The output of a harmonic reducer turns on this race. Datum: centre of the roller row, z = 0, output at +z.

- 44 uncaged crossed rollers, 6 × 5.8 mm, on an 85 mm circle; up to 3,100 N on one. The outer race is a closed ring, so they must enter through yours.
- A seal lip runs on 84 mm diameter at z = 7.3.
- A toothed ring seats at z = 14.3, with a pilot 67.99 mm across and 3 mm long, sealed by a 68 × 1 O-ring.
- On a 77 mm circle: sixteen M4 bolts (from 11.25°, 22.5° pitch), M3 screws entering 4.8 mm at 45°, 135°, 225° and 315°, and 3 × 18 dowels at 90° and 270°, standing out 12.5 mm.
- A thin gear, 63.85 mm over its teeth, passes through the bore at assembly. Its diaphragm lies at z = -7.4; don't touch it.

The joint must hold 284 N m. Make 3,000 a year.

Three things crowd this ring: a raceway, a seal track and a ring of threads. I use 100Cr6, forged, turned, drilled and tapped, then induction hardened from raceway to seal track, so that the threads stay soft, and ground.

The bore is 65 mm, which lets the 63.85 mm gear through. The rear face stops at z = -6.7, 0.7 mm from the diaphragm.

M4 threads are 8 mm deep, twice their diameter. Their drillings end 9.5 mm down, before the point, which leaves about 2 mm of steel over the raceway.

Rollers enter from the bore through a 9 mm radial hole. A roller lying at 45° measures (6 + 5.8) × 0.707 = 8.3 mm across, so it passes already crossed. The hole's inner mouth is chamfered to seat a loading tube. A 3 mm pin hole from the rear crosses it and locks a plug.

The front recess centres the toothed ring at 68 mm, with a step at its mouth for the O-ring.

CAD program (CadQuery, mm):

```python
"""Inner ring. Carries the output: inner raceway, track of the main seal, seat of the circular spline, and the hole by which the rollers go in.
Here z = 0 is the ring's rear face, so the centre of the roller row lies at z = 6.7; +z is toward the output."""

from math import cos, radians, sin, sqrt, tan
import cadquery as cq

EDGE = 0.5  # chamfer of outside edges and lead-ins
BREAK = 0.3  # chamfer of small edges and hole mouths
POINT = 118  # drill point
BOLT_D = 4
BOLT_TAP_D = 3.3
OUTPUT_PCD, OUTPUT_BOLTS = 77, 16
BOLT_THREAD, BOLT_DRILLED = 8, 9.5  # depths in the inner ring
SCREW_D = 3
SCREW_TAP_D = 2.5
COVER_SCREWS, COVER_SCREW_ANGLE = 4, 45
COVER_THREAD = 6
COVER_DRILLED = 7.5
DOWEL_D, DOWELS, DOWEL_ANGLE = 3, 2, 90
DOWEL_PRESS_D = 2.98
DOWEL_DEPTH = 5.5
DOWEL_DRILL_D = 2.8
DOWEL_DRILLED = 6.5
SMALL_GROOVE_W = 1.5
SMALL_GROOVE = 0.8
MAIN_SEAL = (84, 94, 5)
INNER_W = 21
INNER_BORE = 65
RACE_Z = 6.7  # from the inner ring's rear face to the raceway
ROLLER_D = 6
ROLLER_PCD = 85
RELIEF_W = 1.1  # grinding relief at the root of each vee
PLUG_D = 9
PIN_L = 14
PIN_R = 35.5
PIN_DRILLED = 14.8
SPLINE_PILOT_D = 68
SPLINE_PILOT = 3
VEE = ROLLER_D / sqrt(2)  # from a roller's centre to the root of each raceway


def ring_of(pcd, count, start=0.0):
    return [(pcd / 2 * cos(radians(start + 360 * k / count)), pcd / 2 * sin(radians(start + 360 * k / count))) for k in range(count)]


OUTPUT_BOLT_XY = ring_of(OUTPUT_PCD, OUTPUT_BOLTS, 180 / OUTPUT_BOLTS)
COVER_SCREW_XY = ring_of(OUTPUT_PCD, COVER_SCREWS, COVER_SCREW_ANGLE)
OUTPUT_DOWEL_XY = ring_of(OUTPUT_PCD, DOWELS, DOWEL_ANGLE)


def bore(d, depth, mouth, drill_d, drilled):
    """A hole's solid from z = 0 down: its chamfered mouth, and the drilled end with its point under a thread or reamed length."""
    corners = [(0, 0), (d / 2 + mouth, 0), (d / 2, -mouth), (d / 2, -depth),
               (drill_d / 2, -depth), (drill_d / 2, -drilled), (0, -drilled - drill_d / 2 / tan(radians(POINT / 2)))]
    return cq.Workplane("XZ").polyline(corners).close().revolve(360, (0, 0), (0, 1))


def down(z, points, hole):
    """Holes that go in from a face that looks toward +z, the output."""
    return cq.Workplane("XY", origin=(0, 0, z)).pushPoints(points).eachpoint(lambda loc: hole.val().moved(loc), True)


def raceway(z):
    """The square room in which the crossed rollers run, with a relief at both roots."""
    r, w = ROLLER_PCD / 2, RELIEF_W / 2
    corners = [(r, z + VEE), (r + VEE - w, z + w), (r + VEE, z + w), (r + VEE, z - w), (r + VEE - w, z - w),
               (r, z - VEE), (r - VEE + w, z - w), (r - VEE, z - w), (r - VEE, z + w), (r - VEE + w, z + w)]
    return cq.Workplane("XZ").polyline(corners).close().revolve(360, (0, 0), (0, 1))


r, nest = MAIN_SEAL[0] / 2, SPLINE_PILOT_D / 2 + SMALL_GROOVE_W
floor = INNER_W - SPLINE_PILOT - EDGE
ring = (
    cq.Workplane("XZ")
    .moveTo(INNER_BORE / 2 + EDGE, 0)
    .lineTo(r - EDGE, 0)
    .lineTo(r, EDGE)
    .lineTo(r, INNER_W - EDGE)
    .lineTo(r - EDGE, INNER_W)
    .lineTo(nest, INNER_W)
    .lineTo(nest, INNER_W - SMALL_GROOVE)
    .lineTo(SPLINE_PILOT_D / 2 + BREAK, INNER_W - SMALL_GROOVE)
    .lineTo(SPLINE_PILOT_D / 2, INNER_W - SMALL_GROOVE - BREAK)
    .lineTo(SPLINE_PILOT_D / 2, floor + EDGE)
    .tangentArcPoint((SPLINE_PILOT_D / 2 - EDGE, floor), relative=False)
    .lineTo(INNER_BORE / 2, floor)
    .lineTo(INNER_BORE / 2, EDGE)
    .close()
    .revolve(360, (0, 0), (0, 1))
)
ring = ring.cut(raceway(RACE_Z))

plug_hole = cq.Workplane("YZ").center(0, RACE_Z).circle(PLUG_D / 2).extrude(r)
plug_mouth = cq.Solid.makeCone(PLUG_D / 2 + 3 * EDGE, PLUG_D / 2, 3 * EDGE,
                               cq.Vector(INNER_BORE / 2 - 2 * EDGE, 0, RACE_Z), cq.Vector(1, 0, 0))
ring = ring.cut(plug_hole).cut(cq.Workplane(obj=plug_mouth))

ring = (
    ring
    .cut(down(INNER_W, OUTPUT_BOLT_XY, bore(BOLT_D, BOLT_THREAD, BREAK, BOLT_TAP_D, BOLT_DRILLED)))
    .cut(down(INNER_W, COVER_SCREW_XY, bore(SCREW_D, COVER_THREAD, BREAK, SCREW_TAP_D, COVER_DRILLED)))
    .cut(down(INNER_W, OUTPUT_DOWEL_XY, bore(DOWEL_PRESS_D, DOWEL_DEPTH, BREAK, DOWEL_DRILL_D, DOWEL_DRILLED)))
    .cut(bore(DOWEL_D, PIN_L, BREAK, DOWEL_DRILL_D, PIN_DRILLED).rotate((0, 0, 0), (1, 0, 0), 180).translate((PIN_R, 0, 0)))
)

result = ring
```
